A cutter head plugs into its holder by this piece, which also houses the vertical input shaft; 300 a year. Heights run from the head's flat top, which offers a 26 mm bore 3.5 mm deep, three M3 screws standing 4.5 mm proud on a 32 mm circle at 60, 180 and 300 degrees, and a 2.5 mm dowel 4 mm proud at 16.5 mm radius and 120 degrees; the holder's tube, 32 mm inside and 40 mm outside, starts at 7 mm, seats 26 mm and sends an M5 countersunk screw inwards at 20 mm and 0 degrees. Inside sit a 19 x 6 mm bearing from 2.4 mm, held from below by an M20 x 0.75 ring 5.2 mm long, and a 14 x 4 mm bearing from 26.1 mm under a wave washer 0.9 mm high, while a 14 mm coupling turns above 32.5 mm and a 100 N knock may strike 70 mm below the top.

Everything that matters here is round and on one axis, so it is turned from 6061-T6 bar and anodised. Spigot, both bearing seats and the ring's thread come from one chucking, which keeps the shaft true to the head.

The 40 mm collar fills the 7 mm between head and tube. Its M3 drillings are 6.1 mm deep and leave 0.9 mm of metal above, if their bottoms are cut flat. An ordinary 118-degree drill point is 0.75 mm long and would leave only 0.15 mm, so they are finished with a flat-bottomed drill. The knock gives 100 x 77 = 7.7 N m at the tube's mouth. The 26 mm seat takes that with about 300 N at its inner end, so the single screw mainly keeps the shank in.

The bore steps from 19 to 14 mm, and that step stops the lower bearing. At 31 mm a lip closes in to 11 mm and backs the wave washer. Above it a 16 mm well, 1 mm deep, gives the coupling 0.5 mm of clearance below. The spigot is 3 mm long, so it doesn't bottom. A relief groove at the collar lets the tube seat squarely, and the M5 thread runs through the wall between the bearings.

The model, in FreeCAD:

```python
"""Shank. The collar's underside lies on z = 0."""

import math
import FreeCAD as App
import Part
from FreeCAD import Vector

BODY_R = 20
EDGE, LEAD_IN = 0.3, 0.5
TAP_DRILL = {2: 1.6, 2.5: 2.05, 3: 2.5, 4: 3.3, 5: 4.2}
GEAR_BEARING_D = 19
GEAR_BEARING_W = 6
TAIL_BEARING_D = 14
DOWEL_D, DOWEL_L = 2.5, 8  # ISO 2338
DOWEL_FREE = DOWEL_D + 0.03
DOWEL_DEPTH = DOWEL_L / 2
SLIP = 0.02
INPUT_LOCK_D = 20
LOCK_PITCH = 0.75
LOCK_L = 5.2
LOCK_THREAD_STOP, LOCK_CORE_STOP = 1.5, 0.3  # how far the female thread and its core end from the bearing
SPIGOT_D = 26
SPIGOT_H = 3
SHANK_PCD = 32
SHANK_SCREWS = [(SHANK_PCD / 2 * math.cos(math.radians(a)), SHANK_PCD / 2 * math.sin(math.radians(a))) for a in (60, -60, 180)]
SHANK_DOWEL_R, SHANK_DOWEL_ANGLE = 16.5, 120
SHANK_DOWEL = (SHANK_DOWEL_R * math.cos(math.radians(SHANK_DOWEL_ANGLE)), SHANK_DOWEL_R * math.sin(math.radians(SHANK_DOWEL_ANGLE)))
COLLAR_H, SHANK_D, SHANK_L = 7, 32, 26
SHANK_TOP = COLLAR_H + SHANK_L
LOCK_Z, LOCK_SINK = COLLAR_H + SHANK_L / 2, 6.2  # radial M5 at 0 degrees
COLLAR_THREAD, COLLAR_DRILL = 5.3, 6.1
WELL_D, WELL_DEPTH, SHANK_LIP_D, SHANK_LIP_Z = 16, 1, 11, 31
LOWER_BEARING_Z = LOCK_L - SPIGOT_H + 0.2  # the lock ring lies just inside the spigot
RELIEF_W, RELIEF_DEPTH = 0.9, 0.2  # relief groove where the tube meets the collar


def broken(corners):
    """Points (r, z) of a half section; a third number chamfers that corner."""
    points = []
    for before, corner, after in zip(corners[-1:] + corners[:-1], corners, corners[1:] + corners[:1]):
        here = corner[:2]
        if len(corner) == 2:
            points.append(here)
            continue
        for other in (before[:2], after[:2]):
            share = corner[2] / math.dist(here, other)
            points.append(tuple(a + (b - a) * share for a, b in zip(here, other)))
    return points


def half_section(corners):
    points = [Vector(r, 0, z) for r, z in broken(corners)]
    return Part.Face(Part.makePolygon(points + points[:1]))


def relief(d, shoulder, way):
    """Corners from a shoulder's root, through its relief groove, onto the journal that lies that way."""
    root, end = d / 2 - RELIEF_DEPTH, shoulder + way * RELIEF_W
    return [(root, shoulder), (root, end), (d / 2, end)][::way]


def countersunk(r, sink_r, depth, start, direction):
    """A drill with a 90 degree countersink at its start."""
    drill = Part.makeCylinder(r, depth, start, direction)
    return drill.fuse(Part.makeCone(sink_r, r, sink_r - r, start, direction))


SHANK_SPIGOT_END = [((SPIGOT_D - SLIP) / 2, -SPIGOT_H, LEAD_IN), ((SPIGOT_D - SLIP) / 2, 0), (BODY_R, 0, EDGE)]
SHANK_HOLDER_END = [(BODY_R, COLLAR_H, EDGE), *relief(SHANK_D - SLIP, COLLAR_H, 1), ((SHANK_D - SLIP) / 2, SHANK_TOP, LEAD_IN)]
SHANK_WELL = [(WELL_D / 2, SHANK_TOP, EDGE), (WELL_D / 2, SHANK_TOP - WELL_DEPTH), (SHANK_LIP_D / 2, SHANK_TOP - WELL_DEPTH)]
SHANK_BORE = [
    (SHANK_LIP_D / 2, SHANK_LIP_Z), (TAIL_BEARING_D / 2, SHANK_LIP_Z), (TAIL_BEARING_D / 2, LOWER_BEARING_Z + GEAR_BEARING_W, LEAD_IN),
    (GEAR_BEARING_D / 2, LOWER_BEARING_Z + GEAR_BEARING_W), (GEAR_BEARING_D / 2, LOWER_BEARING_Z),
    ((INPUT_LOCK_D - LOCK_PITCH) / 2, LOWER_BEARING_Z - LOCK_CORE_STOP), ((INPUT_LOCK_D - LOCK_PITCH) / 2, -SPIGOT_H)]
SHANK_THREAD = SPIGOT_H + LOWER_BEARING_Z - LOCK_THREAD_STOP

section = half_section(SHANK_SPIGOT_END + SHANK_HOLDER_END + SHANK_WELL + SHANK_BORE)
shank = section.revolve(Vector(0, 0, 0), Vector(0, 0, 1), 360)
shank = shank.cut(Part.makeCylinder(INPUT_LOCK_D / 2, SHANK_THREAD, Vector(0, 0, -SPIGOT_H)))
for x, y in SHANK_SCREWS:
    shank = shank.cut(Part.makeCylinder(3 / 2, COLLAR_THREAD, Vector(x, y, 0)))
    shank = shank.cut(Part.makeCylinder(TAP_DRILL[3] / 2, COLLAR_DRILL, Vector(x, y, 0)))
shank = shank.cut(countersunk(DOWEL_FREE / 2, DOWEL_D / 2 + EDGE, DOWEL_DEPTH + 0.5, Vector(*SHANK_DOWEL, 0), Vector(0, 0, 1)))
shank = shank.cut(countersunk(5 / 2, LOCK_SINK / 2, SHANK_D / 2, Vector(SHANK_D / 2, 0, LOCK_Z), Vector(-1, 0, 0)))

result = shank
Part.show(result)
```
